This cable-end plate of a linear air bearing stage carries its plugs and end stops. In mm, x runs outward from the guide's end, y from its middle (plus is to the left, seen from outside), z up from the granite.

- Base: 115 wide, top at z 11. Six M3 screws rise at x 4.5, y ±30, ±41, ±52.
- Cable tray: 1.5 thick, out to y −97.5, floor at z 2, wall to z 19, inner flange against the base's side up to z 10.5; an M2.5 screw enters at x 4.5, z 14. Base and tray end at x 8.9.
- Two Ø12 bumpers at x 0, y ±45, z 25.5; runaway load 1.5 kN outward together, estimated.
- D-sub 9W4 and 15 at y 0, z 28 and 11, reaching 5.9 ahead of the flange's front, 7 behind; wires to the tray.
- M5 air inlet, M5 barb inside, at y −85, z 12; 5.2 bar.
- M4 earth point outside.

Keep off the granite. Indoors, 300 a year.

One piece has to hold plugs, air and a 1.5 kN stop. I mill it from 6061-T6, 155 × 43.5 × 25 mm, and hard anodise it. The coat insulates, so the earth contacts are masked.

A rebate 9 mm deep seats it over the ends of base and tray, 0.5 mm clear of the granite. The bumpers push 14.5 mm above the base's top, and the plate tips about the base's end, 4.4 mm from the screws. That pulls each M3 screw with 1,500 × 14.5 / (4.4 × 6) = 820 N, or 820 / 5.03 = 163 MPa.

At the plugs the wall is 1.5 mm, so 4.4 mm of each shell stands out. Behind the upper plug, 25 − 1.5 − 7 = 16.5 mm is left for its wires to turn. A channel leads them to the tray and leaves a 9 mm web, which takes the M4 earth thread.

Air crosses in a 4.2 mm drilling, threaded M5 at both ends.

The part in CadQuery (millimetres):

```python
"""Connector plate.

Here x runs along the travel from its middle: the guide's end is at x = -126.5, and outward is -x.
y and z are the brief's.
"""

from math import radians, tan
import cadquery as cq

WIDTH = 155
PITCH = {2: 0.4, 2.5: 0.45, 3: 0.5, 4: 0.7, 5: 0.8}
THREAD_DEPTH = {2: 6, 2.5: 6, 3: 8, 4: 8, 5: 6}
RUN_OUT = 2  # pitches drilled beyond a blind thread


def row(count, pitch, middle=0):
    return [middle + pitch * (i - (count - 1) / 2) for i in range(count)]


def grid(us, vs):
    return [(u, v) for u in us for v in vs]


def rect(u0, u1, v0, v1):
    """An outline is a list of corners (u, v)."""
    return [(u0, v0), (u1, v0), (u1, v1), (u0, v1)]


def centred(length, width, u=0, v=0):
    return rect(u - length / 2, u + length / 2, v - width / 2, v + width / 2)


OPEN = 8  # how far the outline of an open cut runs past its piece
EDGE = 0.5  # chamfer on edges that show
GUIDE_L, TONGUE = 253, 9
BASE_W = 115
LEDGE_Z = 11
SIDE = BASE_W / 2
CABLE_SIDE = SIDE - WIDTH
PLATE_SCREW_X = (GUIDE_L + TONGUE) / 2
PLATE_SCREW_YS = row(3, 11, -41) + row(3, 11, 41)
GUIDE_TOP = 44
FRONT_T = 25
PLATE_R = 12
LIFT = 0.5
INNER_X = -GUIDE_L / 2
FRONT_X = INNER_X - FRONT_T
BUMPERS = grid(row(2, 90), [25.5])
PANEL_T, WEB_T = 1.5, 9  # wall at the plugs, and in front of the wire channel
MOTOR_PLUG = dict(z=28, posts=47.04, shell=38.96)  # D-sub shell B, 9W4
ENCODER_PLUG = dict(z=11, posts=33.32, shell=25.25)  # D-sub shell A, 15 pins
PLUG_X = FRONT_X + PANEL_T
SHELL_H = 8.36
SHELL_T = 0.4
SHELL_R = 2.6
SHELL_TAPER = 10
JACK_POSTS = [(y, plug["z"]) for plug in (MOTOR_PLUG, ENCODER_PLUG) for y in row(2, plug["posts"])]
POST_HOLE = 3.1
INLET = (-85, 12)
EARTH = (-65, 11)
ROOM_R = 3.5
PLUG_ROOMS = [centred(56, 15, v=MOTOR_PLUG["z"]), rect(-21.5, 21.5, 3, MOTOR_PLUG["z"])]
WIRE_ROOMS = [rect(-80, -10, 2, LEDGE_Z), rect(-80, -62, 2, 16)]
TRAY_T, TRAY_TOP, TRAY_R = 1.5, 19, 2
TRAY_Z = LIFT + TRAY_T
TRAY_SCREW_Z = 14
PLATE_FACE = rect(CABLE_SIDE, SIDE, LIFT, GUIDE_TOP)
REBATE_STEP = -SIDE - TRAY_T - 1
REBATE = [(SIDE + OPEN, LEDGE_Z), (REBATE_STEP, LEDGE_Z), (REBATE_STEP, TRAY_Z),
          (CABLE_SIDE + TRAY_T, TRAY_Z), (CABLE_SIDE + TRAY_T, TRAY_TOP + TRAY_R),
          (CABLE_SIDE - OPEN, TRAY_TOP + TRAY_R),
          (CABLE_SIDE - OPEN, -OPEN), (SIDE + OPEN, -OPEN)]  # base and tray are let into the end plates


def d_shape(plug, grow, v=0):
    """Outline of a D-sub shell's inside, grown all round."""
    half, h, r = plug["shell"] / 2 + grow, SHELL_H / 2 + grow, SHELL_R + grow
    lean = tan(radians(SHELL_TAPER))
    top, bottom = half + r * lean, half - (2 * h - r) * lean
    return [(-bottom, v - h), (bottom, v - h), (top, v + h), (-top, v + h)]


def pad(outline, start, end):
    """Extrudes an outline between two levels of x."""
    return cq.Workplane("YZ", origin=(start, 0, 0)).polyline(outline).close().extrude(end - start)


def drill(face, places, d, depth):
    """Holes to cut; a negative depth runs against the normal of the face."""
    return face.pushPoints(places).circle(d / 2).extrude(depth)


def tap(face, places, d, depth=None, way=1):
    depth = depth or THREAD_DEPTH[d]
    thread = drill(face, places, d, way * depth)
    return thread.union(drill(face, places, d - PITCH[d], way * (depth + RUN_OUT * PITCH[d])))


front = cq.Workplane("YZ", origin=(FRONT_X, 0, 0))
inner = cq.Workplane("YZ", origin=(INNER_X, 0, 0))
ledge = cq.Workplane("XY", origin=(0, 0, LEDGE_Z))
tray_side = cq.Workplane("XZ", origin=(0, CABLE_SIDE + TRAY_T, 0))

rebate = (
    pad(REBATE, INNER_X - TONGUE, INNER_X)
    .edges("|X")
    .filter(lambda e: CABLE_SIDE < e.Center().y < 0)
    .fillet(TRAY_R)
)

plate = (
    pad(PLATE_FACE, FRONT_X, INNER_X)
    .edges("|X and >Z").fillet(PLATE_R)
    .faces("<X").edges().chamfer(EDGE)
    .cut(rebate)
    .cut(tap(ledge, grid([-PLATE_SCREW_X], PLATE_SCREW_YS), 3))
    .cut(tap(inner, BUMPERS, 3, way=-1))
    .cut(tap(tray_side, [(-PLATE_SCREW_X, TRAY_SCREW_Z)], 2.5, way=-1))
)

for room in PLUG_ROOMS:
    plate = plate.cut(pad(room, PLUG_X, INNER_X).edges("|X").fillet(ROOM_R))
for room in WIRE_ROOMS:
    plate = plate.cut(pad(room, FRONT_X + WEB_T, INNER_X).edges("|X").fillet(ROOM_R))
for plug in (MOTOR_PLUG, ENCODER_PLUG):
    opening = pad(d_shape(plug, 2 * SHELL_T, plug["z"]), FRONT_X, PLUG_X)
    plate = plate.cut(opening.edges("|X").fillet(SHELL_R + 2 * SHELL_T))

plate = (
    plate
    .cut(drill(front, JACK_POSTS, POST_HOLE, PANEL_T))
    .cut(tap(front, [EARTH], 4, WEB_T))
    .cut(drill(front, [INLET], 5 - PITCH[5], FRONT_T))
    .cut(tap(front, [INLET], 5))
    .cut(tap(inner, [INLET], 5, way=-1))
)

result = plate
```
